Service door in the right side of a floor robot's lower shell, over a brush drive. Measure back from the opening's front edge at its top, and up from the floor.

The opening is 180.6 wide at the top, 152.8 high, with 10.8 corner radii; its sides spread by 1.4 each toward the floor. The shell's lower edge, which the door continues, is 48 high as far as 99 back, then rises to 82 at 144. The shell is 4 thick and leans in 1.5 degrees; its outer face is 293 from the robot's middle at 48 high. An M4 nut sits in a steel tab at 167 back and 96 high, its face 281 from the middle. A belt guard reaches 279.7 out, between 20 and 78 back.

It takes knocks from trolleys, and splashes inside. 1,500 a year, matching the ABS shell.

To match the shell's surface and take knocks, the door is moulded in ABS, 3 mm thick, with the same 1.5 degree lean. It stays 0.8 mm inside the opening all round, and its lower edge follows the shell's rise.

One screw is enough to keep the door on if the top hooks in. Two tabs, each 24 mm wide, stand behind the shell's wall and reach 7 mm above the door's edge, so they overlap the shell by about 6. The door slips up from below, and the screw then carries its small weight. The tabs end about 4 mm short of the belt guard.

The tabs only stop the door coming out, and on the door itself nothing but the boss at the nut stops it going in. Its front edge is 166 mm from the screw; a 3 mm ABS strip 100 mm high and that long (2,300 MPa) gives about 3 mm per newton, so without more support a few newtons would push the front tab onto the belt guard. The shell's designer is therefore asked for a lip behind the door: strips of 3 mm ABS, 20 mm wide, solvent-welded to the shell's inner face along the opening's front edge and along its top between the tabs, ending 2 mm short of each. Of their width, 14 mm lies on the wall and 6 mm stands into the opening. The door overlaps the lip by about 5 mm, meets it after 1 mm, and still slips up from below. Until the shell has this lip, the door doesn't take knocks.

A knock of 200 N at the front edge, spread over 30 mm of the lip, bends the lip to about 15 MPa, and ABS bears about 40. Midway between the lip and the boss, which are 161 mm apart, the same strip gives about 0.17 mm per newton. There some 50 N bend the door the 9 mm to the belt guard, at 14 MPa, and it springs back; a harder knock lands on the guard.

At the nut a 12 mm boss reaches in to the steel tab, so tightening the screw presses on solid plastic and doesn't bow the face. The screw's head sinks into an 8 mm recess, out of the way of trolleys. A ring 0.6 mm deep marks the middle of the face.

The part in CadQuery (millimetres):

```python
"""Rear door right, where it sits on the robot: x = 0 is the robot's middle, with its right toward -x, and z = 0 is the floor.
y runs rearward; the opening's front edge is at y = 96.2 at its top."""

import math
import cadquery as cq

CLEAR = {3: 3.4, 4: 4.5, 5: 5.5, 6: 6.6}  # clearance holes
DRAFT = 1.5
LEAN = math.tan(math.radians(DRAFT))
WALL = 4
SKIN = 3
SKIRT_HALF = 293
SKIRT_Z = 48
HEM = [(195, SKIRT_Z, 20), (240, 82, 30), (300, 82, 20), (322, 89, 20)]  # the shell's lower edge where it rises toward the rear: y, z and corner radius
DOOR_Z, DOOR_R, DOOR_MARK_Z = 152, 10, 95
DOOR_DRAFT = 1.4  # each upright edge leans in by this, from the floor to the top
CHASSIS_HALF = 281


def side(x):
    """Sketched in y and z; it faces +x."""
    return cq.Workplane("YZ").workplane(offset=x)


def skirt_x(z):
    return SKIRT_HALF - (z - SKIRT_Z) * LEAN


def under_skirt():
    """All that lies under the shell's lower edge, which rises toward the robot's rear."""
    corners = [(0, -100), (0, SKIRT_Z), *[(y, z) for y, z, r in HEM], (600, HEM[-1][1]), (600, -100)]
    under = side(0).polyline(corners).close().extrude(500)
    for y, z, r in HEM:
        under = under.edges(cq.selectors.NearestToPointSelector((250, y, z))).fillet(r)
    return under


def door_face(inset=0):
    """The left wall's outer face, sketched in y and z."""
    plane = cq.Plane(origin=(skirt_x(0), 0, 0), xDir=(0, 1, 0), normal=(1, 0, LEAN))
    return cq.Workplane(plane).workplane(offset=-inset)


DOOR_SCREW_X = CHASSIS_HALF + 6

y0, y1 = 97, 276
screw = (263, 96)

door_outline = (
    cq.Sketch()
    .polygon([(y0 - DOOR_DRAFT, 0), (y1 + DOOR_DRAFT, 0), (y1, DOOR_Z), (y0, DOOR_Z), (y0 - DOOR_DRAFT, 0)])
    .vertices(">Y")
    .fillet(DOOR_R)
)
part = door_face(SKIN).placeSketch(door_outline).extrude(SKIN).cut(under_skirt())

for y in (y0 + 35, y1 - 35):  # tabs behind the shell's edge
    part = part.union(door_face(WALL + 0.2).center(y, DOOR_Z - 1.5).rect(24, 3).extrude(2))
    part = part.union(door_face(WALL + 2.2).center(y, DOOR_Z + 2).rect(24, 10).extrude(2))

part = (
    part
    .union(side(CHASSIS_HALF).center(*screw).circle(6).extrude(skirt_x(screw[1]) - CHASSIS_HALF - 1, taper=-1))
    .cut(side(CHASSIS_HALF).center(*screw).circle(CLEAR[4] / 2).extrude(20))
    .cut(side(DOOR_SCREW_X).center(*screw).circle(4).extrude(12, taper=-1))
    .cut(door_face(0.6).center((y0 + y1) / 2 + 2, DOOR_MARK_Z).circle(21.5).circle(18).extrude(1))
)

result = part.mirror("YZ")
```
